An auger turns in this tube and pushes paste into a nozzle. Users pull it out by hand to clean it. Filled sealants run through it, and a blocked nozzle can raise 38 bar and 0.5 N m.

Datum: the lower end of the pump's threaded boss.
- **Pump:** 17 mm bore, up to a step at +26.2 with a 14.5 mm opening. A dog, 4.8 wide, hangs 2.5 mm below the datum between radii 9.2 and 11.
- **Auger:** 12 mm outside, from +25.1 to -10.9; it wants 0.15 mm of clearance all round.
- **Union nut:** 22.5 mm inside; its lip, with a 19.5 mm opening, pushes up at -12.5.
- **Nozzle:** M15 x 1.5 female, seating at -12.5.

Paste must stay out of the fit in the pump's bore. 300 a year.

Paste in a long fit would glue the barrel in. The spigot therefore carries a 14 x 1.5 O-ring just behind its tip, and is relieved to 16.4 mm between two lands, so that it slides easily. It seats with its tip and keeps 0.3 mm of gap over the collar.

The barrel is turned from 6061-T6. Hard anodising lets the bore resist fillers. The coat closes the bore by 0.04 mm, so it is cut at 12.34 mm to finish at 12.3.

Under the ring's groove the wall is 1.13 mm, which sees 3.8 x 6.17 / 1.13 = 21 MPa at 38 bar.

A 5 mm keyway in the 22 mm collar takes the dog, so the torque does not reach the nut. A groove 3 mm wide gives fingers a hold. Below the collar a 10 mm outlet runs through an M15 x 1.5 stub, 12.5 mm long with its relief.

The model, in CadQuery:

```python
"""Barrel. z = 0 is the top of its collar. The nut draws its tip against the pump body, and the ring just behind the tip keeps the spigot dry."""

from math import radians, tan
import cadquery as cq

HEIGHT = 167
EDGE = 0.3  # broken edges
LEAD_IN = 0.5  # chamfer at bores and spigots
SLIP = 0.04  # comes off each spigot that is pushed in by hand
BRACKET_T = 10
STACK_H = 30.4
THRUST_DEPTH = 1
BODY_H = 43.6
BOSS_L = 15
RELIEF_W, RELIEF_DEPTH = 3, 1.15  # thread reliefs
DOG_L = 2.5
SPIGOT_D = 17
COLLAR_H = 11.5
AUGER_NECK_L = 18
FLIGHT_L = 36
AUGER_RELIEF, AUGER_NOSE = 3, 1.5
AUGER_L = AUGER_NECK_L + AUGER_RELIEF + FLIGHT_L
NUT_D = 30
NUT_L = 30
NUT_GAP = 0.5
NUT_LIP = 3
BARREL_BORE, BARREL_SPIGOT_L, BARREL_D, OUTLET_D = 12.3, 26.5, 22, 10
BARREL_GAP = 0.3  # over its collar: the barrel seats with its tip
BARREL_GROOVE_D = 14.6
BARREL_GROOVE_W = 2
BARREL_GROOVE_LAND = 1.5
WAIST_D, WAIST_FROM, WAIST_TO = 16.4, 4, 20  # the spigot is relieved between its two lands
KEYWAY_W, KEYWAY_FLOOR = 5, 8.7
PULL_GROOVE_D, PULL_GROOVE_DOWN = 19, 6.5
NOSE_ROOM = 1.5  # from the start of the auger's nose to the end of its bore
HARD_COAT = 0.04  # the barrel's hard anodising grows its spigot and closes its bore by this
STUB_D = 15  # M15 x 1.5, the thread of sealant cartridge nozzles
NOZZLE_L = 105
CAP_H = 40
LID_T = 3
Z_TIP = 0
Z_NOZZLE = Z_TIP + NOZZLE_L
Z_NUT = Z_NOZZLE - NUT_LIP + NUT_L
Z_BODY = Z_NUT + NUT_GAP + BODY_H
Z_STACK = Z_BODY + BRACKET_T
Z_CAP = Z_STACK + STACK_H
Z_LID = Z_CAP + CAP_H
Z_THRUST = Z_BODY - THRUST_DEPTH
Z_AUGER = Z_THRUST - COLLAR_H
Z_BARREL = Z_BODY - BODY_H - BOSS_L - BARREL_GAP
BARREL_L = Z_BARREL - Z_NOZZLE
STUB_L = HEIGHT - (Z_LID + LID_T - Z_NOZZLE)
BARREL_BORE_END = Z_BARREL - (Z_AUGER - AUGER_L + AUGER_NOSE - NOSE_ROOM)
BARREL_GROOVE_TOP = BARREL_SPIGOT_L - BARREL_GROOVE_LAND


def drill_point(d, angle=118):
    """Length of a drill's cone."""
    return d / 2 / tan(radians(angle / 2))


def turned(*corners):
    """A round piece, from the corners of its half section as (diameter, z)."""
    half = cq.Workplane("XZ").polyline([(d / 2, z) for d, z in corners]).close()
    return half.revolve(360, (0, 0, 0), (0, 1, 0))


spigot, bore, root = SPIGOT_D - SLIP - HARD_COAT, BARREL_BORE + HARD_COAT, STUB_D - 2 * RELIEF_DEPTH
top, end = BARREL_SPIGOT_L, -BARREL_L - STUB_L
barrel = turned((0, top), (spigot - 2 * EDGE, top), (spigot, top - LEAD_IN), (spigot, WAIST_TO), (WAIST_D, WAIST_TO - 1),
                (WAIST_D, WAIST_FROM + 1), (spigot, WAIST_FROM), (spigot, 0), (BARREL_D - 2 * EDGE, 0), (BARREL_D, -EDGE),
                (BARREL_D, EDGE - BARREL_L), (BARREL_D - 2 * EDGE, -BARREL_L), (root, -BARREL_L),
                (root, -BARREL_L - RELIEF_W), (STUB_D, -BARREL_L - RELIEF_W), (STUB_D, end + 1), (STUB_D - 2, end), (0, end))
# grooves for the ring, and for the fingers that pull the barrel
for d, z, width in ((BARREL_GROOVE_D, BARREL_GROOVE_TOP, BARREL_GROOVE_W), (PULL_GROOVE_D, -PULL_GROOVE_DOWN, RELIEF_W)):
    barrel = barrel.cut(turned((d, z), (NUT_D, z), (NUT_D, z - width), (d, z - width)))
keyway = (
    cq.Workplane("YZ")
    .workplane(offset=KEYWAY_FLOOR)
    .slot2D(2 * DOG_L + KEYWAY_W, KEYWAY_W, 90)
    .extrude(BARREL_D / 2)
)
barrel = barrel.cut(keyway)
barrel = barrel.cut(turned((0, top), (bore + 2 * LEAD_IN, top), (bore, top - LEAD_IN), (bore, -BARREL_BORE_END),
                           (0, -BARREL_BORE_END - drill_point(bore))))
barrel = barrel.faces(">Z").workplane(origin=(0, 0, 0)).hole(OUTLET_D)

result = barrel
```
